A small shaft joins a gear to a coupling through a bearing in our toy's gearbox. Take the bearing's inner end as zero. It is a nylon bush, 5.8 mm long with a 2.1 mm bore. The gear's hub sits on one side and the coupling on the other; each has a blind hole of 1.55 mm, 4.2 mm deep, with a lead-in. The two hubs should have 0.2 mm of end play between them across the bush.

The shaft turns at 200 rpm, both ways, and carries 14 mN m rated and 29 mN m when the motor starts. One hub is fitted first; the free end then goes through the bush, which must not be scratched. No adjusting on the line. 90,000 a year.

At 90,000 a year, a plain stepped pin belongs on a cold header, in C10C steel.

The length does the setting. Both ends bottom in their hubs, so 5.8 mm of bush, 0.2 of play and twice 4.2 of hole give 14.4 mm, and nobody has to gauge the gap.

The middle is a 2 mm journal. The tips drop to 1.6 mm, because they are knurled to grip the hubs and the free one must pass through the 2.1 mm bore without touching it. A short taper joins the two diameters, and the ends are chamfered to find their holes. At starting torque the tip sees 16 x 29 / (π x 1.6³) = 36 MPa of shear, low for this steel. Both ends are alike, so it cannot go in the wrong way round.

The model, in FreeCAD:

```python
"""Output shaft, along z. Its middle is z = 0, which lies 2.9 mm from the bearing's inner end when the play is shared evenly."""

import FreeCAD as App
import Part
from FreeCAD import Vector

END_PLAY = 0.15
DOME_TOP = 14.5
PINION_BOSS = 9.5
THRUST_GAP = 0.05  # with END_PLAY it makes the 0.2 of play between the hubs
SHAFT, SHAFT_TIP, SHAFT_SEAT, SHAFT_COLLAR, HUB_DEPTH = 2, 1.6, 3, 4.2, 4.2  # a knurled tip bottoms HUB_DEPTH deep in its hub
BEARING_LENGTH = DOME_TOP - PINION_BOSS
BEARING_FLANGE = 0.8
OUTPUT_SHAFT = 2 * HUB_DEPTH + END_PLAY + BEARING_FLANGE + BEARING_LENGTH + THRUST_GAP


def half_section(*points):
    """What is revolved about z, as (diameter, height)."""
    corners = [Vector(diameter / 2, 0, z) for diameter, z in points]
    return Part.Face(Part.makePolygon(corners + corners[:1]))


def shaft_section(length, shoulder=0, stop=0):
    """About its middle, with a thin tip at each end, whose knurl (not drawn) passes clear through a bearing.
    If shoulder is given, it is thicker between its shoulders, and a collar stops the hub whose face is at -stop; the output shaft has neither."""
    end = length / 2
    half = [(0, end), (SHAFT_TIP - 0.4, end), (SHAFT_TIP, end - 0.25), (SHAFT_TIP, end - HUB_DEPTH + 0.2), (SHAFT, end - HUB_DEPTH - END_PLAY)]
    collar = []
    if shoulder:
        half += [(SHAFT, shoulder), (SHAFT_SEAT - 0.1, shoulder), (SHAFT_SEAT, shoulder - 0.1)]
        collar = [(SHAFT_SEAT, -stop), (SHAFT_COLLAR, -stop), (SHAFT_COLLAR, -stop - 1), (SHAFT_SEAT, -stop - 1)]
    return [*half, *collar, *[(d, -z) for d, z in half[::-1]]]


OUTPUT_SHAFT_SECTION = shaft_section(OUTPUT_SHAFT)

result = half_section(*OUTPUT_SHAFT_SECTION).revolve(Vector(0, 0, 0), Vector(0, 0, 1), 360)
Part.show(result)
```
